Background: on a pneumatic wall machine, the filter, regulator and oiler hang beside an upright post of 40 mm square steel tube. This part holds them there.

Requirements, measured from the post's front edge, on its inner side face:
- The air unit has two M6 threads, 14 mm deep, in its flat back. They lie level with each other, 20 and 50 mm ahead of the edge.
- The screws go in from the post's side of the bracket, so their heads need access.
- The unit with its ball valve weighs about 1.4 kg. Someone may tug the hose: allow 100 N sideways at the hose end, 137 mm ahead of the edge.
- Outdoor sites, dust, steady vibration.
- 100 a year.

A flat plate is enough, because the unit's back and the post's side face are parallel. I laser-cut it from 5 mm S235 and weld it to the post.

It is 100 mm long. 35 mm lies on the post, 5 mm short of its rear edge so that there is room for a bead, and 65 mm stands out in front. That leaves 15 mm beyond the far hole. The two holes are 6.6 mm, clear for M6, and both lie ahead of the post, so a key reaches the heads from behind.

The height is 44 mm. A 100 N tug at the hose end bends the plate at the post's edge with 13.7 N m. Over 44 x 5 mm that is 75 MPa, about a third of yield.

The model, in CadQuery:

```python
"""Air bracket. The origin is the middle of the face that lies on the post, 15 mm ahead of the post's front edge; x points forward, y up.

AIR_SCREWS and AIR_BRACKET_X are places on the whole machine, where that edge is at x = -155.
"""

import cadquery as cq

THIN = 5
CLEAR = {4: 4.5, 5: 5.5, 6: 6.6, 8: 9, 10: 11}  # ISO 273 medium
AIR_Z = 810
AIR_SCREWS = [(-135, AIR_Z + 18), (-105, AIR_Z + 18)]
AIR_BRACKET_X = -140
length = 100
width = 44
thickness = THIN
holes = [(CLEAR[6], [(x - AIR_BRACKET_X, 0) for x, _ in AIR_SCREWS])]
corner = 3

result = (
    cq.Workplane("XY")
    .rect(length, width)
    .extrude(thickness)
    .edges("|Z")
    .fillet(corner)
)
for d, places in holes:
    result = result.cut(
        cq.Workplane("XY").pushPoints(places).circle(d / 2).extrude(thickness)
    )
```
